Rod and end plate of a small air slide must be joined so that they push firmly but can shift sideways by about 0.25 mm, otherwise the rod fights the slide's guide. You have the inner half of that joint; a separate lock bush makes the outer half.

Reference is the plate's inner face, distances toward the cylinder. The plate has a U-slot 7 mm wide. The rod's shoulder is at 4.0 mm, with an M3 stud going forward through the slot; its first 1.3 mm has no thread. The bush's end must be met 0.5 mm inside the slot.

When the slide is home, the body's face is at 2.0 mm. It has a 9.0 mm hole, with a ring at 5.3 mm that leaves 7.1 mm clear.

Push is 35 N. The collar is held by a spanner and tightened to 0.25 N m. 3,000 a year, indoors.

Float comes from a neck smaller than the slot: 6.5 mm in 7 mm gives 0.25 mm each way. The neck is 0.5 mm long, just enough to meet the lock bush inside the slot.

Behind it, a flange 8.5 mm across and 1.8 mm thick pushes on the plate. Even if only the round end of the slot carries, the contact is 5.3 mm² and 35 N gives 7 MPa. The flange fits the 2 mm gap when the slide is home, and the 9 mm hole if the stop gives a little.

The last 2.2 mm is a hexagon 6 mm across flats for the spanner. Its corners measure 6.9 mm, so they pass the retaining ring as well.

The M3 thread runs through all 4.5 mm. Less the rod's plain part, that leaves about one diameter engaged. It is turned and tapped from 303 stainless bar, then the hexagon is milled; passivated, it needs no coating.

The model, in build123d:

```python
"""Joint collar."""

import math
from build123d import *

LEAD_IN = 0.3                               # chamfer where pieces go into one another
STUD = 3
JOINT_D, COLLAR_FLANGE, COLLAR_L, COLLAR_FLATS = 8.5, 1.8, 4, 6
COLLAR_NECK, JOINT_EDGE = 0.5, 0.1                      # they leave each half one diameter of thread
NECK_D = 6.5


def half_section(outline):
    """Half the section of a round piece from (diameter, z) corners, to revolve about Z."""
    with BuildSketch(Plane.XZ) as section:
        with BuildLine():
            Polyline(*[(d / 2, z) for d, z in outline], close=True)
        make_face()
    return section.sketch


def step(d, z0, z1, first=LEAD_IN, last=LEAD_IN):
    """One diameter from z0 to z1, with a chamfer at either end; those of a hole are negative."""
    return ([(d - 2 * first, z0)] if first else []) + [(d, z0 + abs(first)), (d, z1 - abs(last))] + ([(d - 2 * last, z1)] if last else [])


COLLAR_CORNERS = COLLAR_FLATS / math.cos(math.radians(30))
COLLAR_OUTLINE = step(JOINT_D, 0, COLLAR_FLANGE) + step(COLLAR_CORNERS, COLLAR_FLANGE, COLLAR_L, first=0, last=0.5)
COLLAR_NECK_OUTLINE = step(NECK_D, -COLLAR_NECK, 0, JOINT_EDGE, 0)

with BuildPart() as collar:
    revolve(half_section(COLLAR_NECK_OUTLINE + COLLAR_OUTLINE + step(STUD, -COLLAR_NECK, COLLAR_L, -JOINT_EDGE, 0)[::-1]), Axis.Z)
    with BuildSketch(Plane.XY.offset(COLLAR_FLANGE)):
        Circle(JOINT_D / 2)
        RegularPolygon(COLLAR_FLATS / 2, 6, major_radius=False, mode=Mode.SUBTRACT)
    extrude(amount=COLLAR_L, mode=Mode.SUBTRACT)

result = collar.part
```
